- The fixed axle of a small plastic drum in a toy dart launcher. It also keeps the drum from moving forward.
- Datum: the face of the plastic support from which the pin stands out.
- Support: a hole 13.4 mm deep, 2.93 mm across at its middle and 3.07 at its ends. The pin goes in from the front, once, and must stay.
- Drum: bore 4.1 mm, hub 19.1 mm long. It needs 0.2 to 0.4 mm of end play, set without adjustment.
- In front of the hub, the drum leaves an 11 mm circle free.
- Load: up to 17 N of forward thrust, 9.5 mm off the axis. Gear and ramp forces bend the pin by up to 350 N mm more at the datum.
- Slow turning, greased, indoors.
- 200,000 a year.

End play without adjustment means that the pin must set its own depth. I step it from 4 mm to 3 mm, 19.4 mm below the head. The shoulder lands on the support, and the 19.1 mm hub keeps 0.3 mm.

A headed, stepped pin in 200,000 a year is a cold-heading job: two blows from wire, with no chips. Low-carbon heading steel is strong enough. The thrust bends the pin by 17 × 9.5 = 162 N mm. With the other 350, the 3 mm section sees 512 / 2.65 = 193 MPa.

The 6.6 mm head, 1.4 mm thick, takes the thrust and fits the free circle. The thin end is 12.6 mm long and stops short of the hole's end. A knurl, which the model leaves out, covers most of its length, because a smooth press fit in plastic relaxes while a knurl keeps its grip. Its tip is pointed to start straight. Zinc plating keeps off rust.

CAD program (FreeCAD, mm):

```python
"""Drum pin. The origin lies under the head and the tip points to -Z: the support's face, the brief's datum, is at z = -19.4."""

import FreeCAD as App
import Part
from FreeCAD import Vector

DRUM_PIN, DRUM_PIN_HEAD, DRUM_PIN_STEP = (4, 32), (6.6, 1.4), (3, 19.4)  # the head takes the drum's forward thrust; the step sets the end play


def pin_profile(d, length, head, step=None, point=0.7):
    """A headed pin with a pointed tip. step: the diameter to which it is reduced, and how far from the head."""
    r, (head_d, head_h), tip = d / 2, head, (step[0] if step else d) / 2
    shoulder = [(tip, -step[1] - 0.15), (tip + 0.15, -step[1]), (r, -step[1])] if step else []
    return [(0, -length), (tip - 0.55 * point, -length), (tip, point - length), *shoulder, (r, -0.15), (r + 0.15, 0), (head_d / 2 - 0.2, 0), (head_d / 2, 0.2), (head_d / 2, head_h - 0.3), (head_d / 2 - 0.3, head_h), (0, head_h)]


def drum_pin_profile():
    return pin_profile(*DRUM_PIN, DRUM_PIN_HEAD, DRUM_PIN_STEP)


def make_drum_pin():
    return revolved(drum_pin_profile())


def revolved(profile):
    points = [Vector(x, 0, z) for x, z in profile]
    face = Part.Face(Part.makePolygon(points + points[:1]))
    return face.revolve(Vector(0, 0, 0), Vector(0, 0, 1), 360)


result = make_drum_pin()
Part.show(result)
```
